Please design the cover for the robot's carriage, which runs along an arm at 2.5 m/s. Datum: x along the arm from the ram's middle, y to the rear, z up.

- The arm passes through both sides: y -240 to -68, z 88 to 329. A cable chain leaves to the left, z 310 to 350.
- Lift motor: 96 mm square with cut corners, axis along y at x 203.5, z 425, ending at y -325. Its plug reaches x 129.5.
- Through the top: an upright 100 mm motor at x -5, y -144; the ram with rail, rack and stops, x -57 to 54, y -12 to 90; its chain, x 68 to 170, y -211 to 90.
- Through the floor: the foot of the carriage plate, x -34 to 34, y -50 to -30, down to z -8, with the ram behind it.
- Fixing points: two M5 standoffs ending at y -262 (x -30 and 52, z 359); two M5 threads under the carriage plate at z 43 (x 62 and 100, y -40).

It must come off forwards without touching the drives. We need 60 a year, with tooling under USD 20,000.

Sixty covers a year don't pay for an injection mould of this size, so the hood is vacuum-formed from ABS over one raised tool and has 3 mm walls. Forming asks for 3° of draft and rounded edges; the outside radius is 10 mm. Head and lower apron are one shell, about 395 mm wide, 535 high and 300 deep. Three level beads, 5 mm proud, stiffen the flat front.

The openings are routed after forming. Those for the arm, ram, chain and upright motor run out to the rear edge, so the hood pulls off forwards. The lift motor's window is 135 x 106 mm: at least 4 mm clear round the motor, and wider on the left for its plug. Two screws hold the front on the standoffs, and two hold a tab under the carriage plate.

The ram's upper stop sets the top opening's left edge, for it runs through whenever the ram reaches far down. The edge is drawn at x -61 in `X_HOOD_TOP_GAP`; the cut leans, so at the rear it lies at x -62.1, 5 mm from the stop. Drawn at -56, it would leave less than 0.1 mm there, which a formed hood can't hold.

The part in CadQuery (millimetres):

```python
"""X hood."""

import math
import cadquery as cq

CLEARANCE = {3: 3.4, 4: 4.5, 4.2: 4.8, 5: 5.5, 6: 6.6, 8: 9, 10: 11, 12: 13.5, 16: 17.5, 20: 22, 24: 26}
SKIM = 0.5
MODULE = 2
PINION_TEETH, IDLER_TEETH = 32, 60
PINION_R, IDLER_R = MODULE * PINION_TEETH / 2, MODULE * IDLER_TEETH / 2
RACK_SIDE = 24
RACK_PITCH_LINE = 22
GEARBOX_OVER_RACK = 63
ARM_Y = (-170, -90)
ARM_Z = (88, 305)
X_TRAY_Y = (-240, ARM_Y[0])
PLATE_Y = (-50, -30)
PLATE_BOTTOM = 43
SHELF_Z = (350, ARM_Z[1] + GEARBOX_OVER_RACK)
RAM_W = 60
RAM_SIDE = RAM_W / 2 - SKIM
Y_GEAR_Z = 425
IDLER_X = RAM_SIDE + RACK_PITCH_LINE + IDLER_R
Y_PINION_X = IDLER_X + IDLER_R + PINION_R
HOOD_WALL = 3
HOOD_R = 10
HOOD_DRAFT = 3
ROUTED_R = 8.5
ROUTED_LEAN = 12
X_HOOD = [(-84, 260), (123, 260), (297, 413), (297, 482), (250, 566), (-84, 566)]
X_HOOD_Y, X_HOOD_BEVELS, X_HOOD_TRUE_Y = (-265, 30), {1: (30, 20), 2: (30, 20), 3: (45, 30), 4: (45, 30), 5: (38, 20)}, -110
X_HOOD_TOP_GAP = ((-61, 178), (-216, 70))  # ram with its stops, chain and X motor
Y_MOTOR_WINDOW, Y_MOTOR_WINDOW_R = ((Y_PINION_X - 82, Y_PINION_X + 53), (Y_GEAR_Z - 53, Y_GEAR_Z + 53)), 40
APRON_Z = PLATE_BOTTOM - HOOD_WALL + (PLATE_Y[0] - X_HOOD_TRUE_Y) * math.tan(math.radians(HOOD_DRAFT))
APRON = [(-52, APRON_Z), (126, APRON_Z), (154, 74), (188, 350), (-84, 350), (-84, 74)]
APRON_BEVELS = {0: (36, 20), 1: (44, 18), 2: (60, 17), 4: X_HOOD_BEVELS[5], 5: (36, 20)}
APRON_EDGE_Y, APRON_END_Y, APRON_LIP_Z, APRON_TAB_X, APRON_GRIP = X_TRAY_Y[0] - 2, PLATE_Y[0] - 2, ARM_Z[0] - 6, (48, 114), 3.8
RIDGE_L = 115
RIDGE_R = 10
RIDGE_PROUD = 5
APRON_RIDGES = (27, (125, 230, 335))
X, Y = cq.Vector(1, 0, 0), cq.Vector(0, 1, 0)
SIDES = (-1, 1)


def mid(span):
    return (span[0] + span[1]) / 2


def size(span):
    return span[1] - span[0]


def faceted(points, span, bevels, grow):
    """A convex outline drawn along y, with bevels at its front and rear edges, rounded all over and grown by so much.
    Its walls have their true size at X_HOOD_TRUE_Y, and draw in toward the front."""
    slope = math.tan(math.radians(HOOD_DRAFT))
    planes = [cq.Plane(Y * y, X, Y * side) for y, side in zip(span, SIDES)]
    for i, (a, b) in enumerate(zip(points, [*points[1:], points[0]])):
        start, along = cq.Vector(a[0], 0, a[1]), cq.Vector(b[0] - a[0], 0, b[1] - a[1])
        out = cq.Vector(b[1] - a[1], 0, a[0] - b[0]).normalized()
        planes.append(cq.Plane(start + Y * X_HOOD_TRUE_Y, along, out - Y * slope))
        if i in bevels:
            width, depth = bevels[i]
            planes += [cq.Plane(start + Y * (y - side * depth), along, out * depth + Y * (side * width)) for y, side in zip(span, SIDES)]
    core = cq.Workplane("XY", origin=(0, mid(span), 0)).box(2000, size(span) + 200, 2000)
    for plane in planes:
        core = core.cut(cq.Workplane(plane).workplane(offset=-HOOD_R).rect(8000, 8000).extrude(4000))
    # the outer skin of the shell, filled
    skins = core.solids().shell(HOOD_R + grow).shells().vals()
    return cq.Workplane(obj=cq.Solid.makeSolid(max(skins, key=lambda skin: skin.Area())))


def ridge(x, y, z, grow):
    """A level bead that swells out of the front face at y."""
    bow = RIDGE_L ** 2 / (8 * RIDGE_PROUD)
    half = math.degrees(math.asin((RIDGE_L / 2 + 1) / bow))
    middle = y - RIDGE_PROUD + RIDGE_R
    return (
        cq.Workplane("YZ", origin=(x, middle, z))
        .circle(RIDGE_R + grow)
        .revolve(2 * half, (bow, 0, 0), (bow, 1, 0))
        .rotate((x, middle + bow, z), (x, middle + bow, z + 1), -half)
    )


def x_hood_body(grow):
    span = (X_HOOD_Y[0], X_HOOD_Y[1] + 120)
    body = faceted(X_HOOD, span, X_HOOD_BEVELS, grow).union(faceted(APRON, span, APRON_BEVELS, grow))
    x, heights = APRON_RIDGES
    for z in heights:
        body = body.union(ridge(x, X_HOOD_Y[0], z, grow))
    return body


def leaned(cut, x, z):
    """If the hood is held by a corner, the router's cut leans about a point (x, z) of its wall."""
    return cut.rotate((x, 0, z), (x, 1, z), ROUTED_LEAN)


def x_hood_gaps():
    """Where the arm passes the head hood's left and right side, the carriage its floor, and ram, chain and motor its top."""
    far, rack, shelf, step = X_HOOD_Y[1] + 30, ARM_Z[1] + RACK_SIDE + 13, SHELF_Z[0] + 6, (ARM_Y[0] - 6, ARM_Z[1] - 15)
    foot = [(APRON_EDGE_Y, APRON_LIP_Z), (APRON_END_Y - 30, APRON_LIP_Z), (APRON_END_Y, APRON_LIP_Z - 20), (APRON_END_Y, 10), (far, 10)]
    floor = [(-110, APRON_END_Y), (APRON_TAB_X[0], APRON_END_Y), (APRON_TAB_X[0], PLATE_Y[1]), (190, PLATE_Y[1]), (190, far), (-110, far)]
    left = (
        cq.Workplane("YZ", origin=(-200, 0, 0))
        .polyline([*foot, (far, shelf), (APRON_EDGE_Y, shelf)])
        .close()
        .extrude(APRON[0][0] + 12 + 200)
        .edges("|X")
        .edges("<Y")
        .fillet(ROUTED_R)
    )
    right = (
        cq.Workplane("YZ", origin=(APRON_TAB_X[1] + 6, 0, 0))
        .polyline([*foot, (far, rack), (step[0], rack), step, (APRON_EDGE_Y, step[1])])
        .close()
        .extrude(400 - APRON_TAB_X[1] - 6)
        .edges("|X")
        .edges("not >Y")
        .edges("<Y or >Z")
        .fillet(ROUTED_R)
    )
    bottom = (
        cq.Workplane("XY", origin=(0, 0, -100))
        .polyline(floor)
        .close()
        .extrude(APRON_Z + 30 + 100)
        .edges("|Z")
        .edges("<Y")
        .edges(">X")
        .fillet(ROUTED_R)
    )
    xs, ys = X_HOOD_TOP_GAP
    top_z = X_HOOD[-1][1]
    top = (
        cq.Workplane("XY", origin=(mid(xs), mid(ys), top_z - 40))
        .rect(size(xs), size(ys))
        .extrude(700 - top_z + 40)
        .edges("|Z")
        .fillet(12)
    )
    return [left, leaned(right, *APRON[2]), leaned(bottom, APRON_TAB_X[0], APRON_Z), leaned(top, mid(xs), top_z)]


def y_motor_window():
    xs, zs = Y_MOTOR_WINDOW
    return (
        cq.Workplane("XZ", origin=(mid(xs), X_HOOD_Y[0], mid(zs)))
        .rect(size(xs), size(zs))
        .extrude(30, both=True)
        .edges("|Y")
        .fillet(Y_MOTOR_WINDOW_R)
    )


# head and apron are one shell
hood = x_hood_body(0).cut(x_hood_body(-HOOD_WALL))
hood = hood.intersect(cq.Workplane("XY").box(800, X_HOOD_Y[1] + 300, 600, centered=False).translate((-400, -300, 0)))
for gap in x_hood_gaps():
    hood = hood.cut(gap)
hood = hood.cut(y_motor_window())

# screws into the standoffs, and up into the plate
x_hood_screws = (
    cq.Workplane("XZ", origin=(0, X_HOOD_Y[0], 0))
    .pushPoints([(x, mid(SHELF_Z)) for x in (-30, 52)])
    .circle(CLEARANCE[5] / 2)
    .extrude(-2 * HOOD_WALL)
)
apron_screws = (
    cq.Workplane("XY", origin=(0, mid(PLATE_Y), PLATE_BOTTOM - APRON_GRIP))
    .pushPoints([(APRON_TAB_X[0] + 14, 0), (APRON_TAB_X[1] - 14, 0)])
    .circle(CLEARANCE[5] / 2)
    .extrude(APRON_GRIP)
)
hood = hood.cut(x_hood_screws).cut(apron_screws)

result = hood
```
